One post at the back of a drone's pod takes the rear bolt of its wing, and in a hard landing the wing, booms and tail press on it with about 800 N; 50 pods a year need a base for it. From the post's axis, a plywood firewall 6 mm thick stands from 102 to 108 mm aft and a plywood frame 4 mm thick from 25 to 29 mm ahead, and both can be slotted. The post has a 24 mm flange that sits on top and is drawn down by an M6 screw from below, close to a petrol engine's heat and vibration.

This is a short beam between two plywood walls, with the load near one end. I make it from 4 mm 7075-T6 plate. Wood under the post's flange would creep and let the M6 screw go slack, and 4 mm of it couldn't bear the bending anyway.

The front end carries most of the load, 800 x 102 / 127 = 640 N, so it has the wider tab: 60 mm in the frame. The firewall gets 30 mm. The body between them is 54 mm wide.

An opening of 26 x 56 mm behind the post takes out about 16 g. Its front edge is the weakest section: 11.5 N m on two strips 28 mm wide together, 75 mm³, gives 154 MPa. At the 6.6 mm screw hole it is 127 MPa. Yield is 503.

The outline is plain laser work. The edges are deburred, and the plate is anodised so that glue holds in the slots.

The part in CadQuery (millimetres):

```python
"""Rear post plate. Of aluminium; the rear post stands on it, and is screwed to it from below.

+y is forward, and the post's axis is at x = 0, y = 43.
"""

import cadquery as cq

PLY = 4
THICK_PLY = 6
BOND = 0.1
WING_BOLTS = ((57, 462), (-57, 462), (0, 43))
POD_ROWS = (
    (-65, 60, 62, 68, 32, 28), (-25, 64, 66, 90, 36, 30), (40, 70, 61, 122, 42, 35), (110, 74, 55, 140, 46, 40),
    (195, 77, 49, 140, 49, 40), (306, 79, 43, 140, 52, 40), (418, 79, 41, 140, 54, 40), (474, 79, 43, 140, 54, 40),
    (510, 79, 50, 140, 54, 40), (545, 79, 63, 140, 54, 40), (585, 80, 72, 140, 54, 40), (780, 82, 72, 140, 54, 40),
    (920, 87, 72, 140, 52, 40), (1020, 96, 68, 138, 44, 40), (1110, 101, 56, 130, 30, 36), (1185, 92, 43, 110, 16, 26),
    (1255, 62, 29, 72, 7, 12), (1320, 30, 17, 32, 3, 4), (1368, 7, 6, 6, 1, 1))
POD_END = POD_ROWS[0][0]
TAB = 60
FIREWALL_Y = POD_END + THICK_PLY / 2
TANK_REAR_Y = 70
REAR_POST_PLATE_T = 4


def opening(w, h, at, r, thickness=PLY):
    """A rounded rectangle in plan."""
    return cq.Workplane("XY").center(*at).box(w, h, thickness).edges("|Z").fillet(r)


def floor(y0, y1, width, thickness=PLY, tabs=(TAB, TAB), reach=(0, 0)):
    """Between two walls whose near faces lie PLY / 2 inside y0 and y1, with a tab into each that reaches so far past y0 or y1, less BOND."""
    body = cq.Workplane("XY").center(0, (y0 + y1) / 2).box(width, y1 - y0 - PLY - 2 * BOND, thickness)
    for y, tab, past, way in zip((y0, y1), tabs, reach, (-1, 1)):
        body = body.union(cq.Workplane("XY").center(0, y + way * (past - BOND - 10)).box(tab, 20, thickness))
    return body


result = (
    floor(FIREWALL_Y + 1, TANK_REAR_Y, 54, REAR_POST_PLATE_T, (TAB / 2, TAB), (4, 2))
    .cut(opening(26, 56, (0, -14), 8, REAR_POST_PLATE_T))
    .faces(">Z").workplane(origin=(0, 0, 0))
    .pushPoints([WING_BOLTS[2]])
    .hole(6.6)
)
```
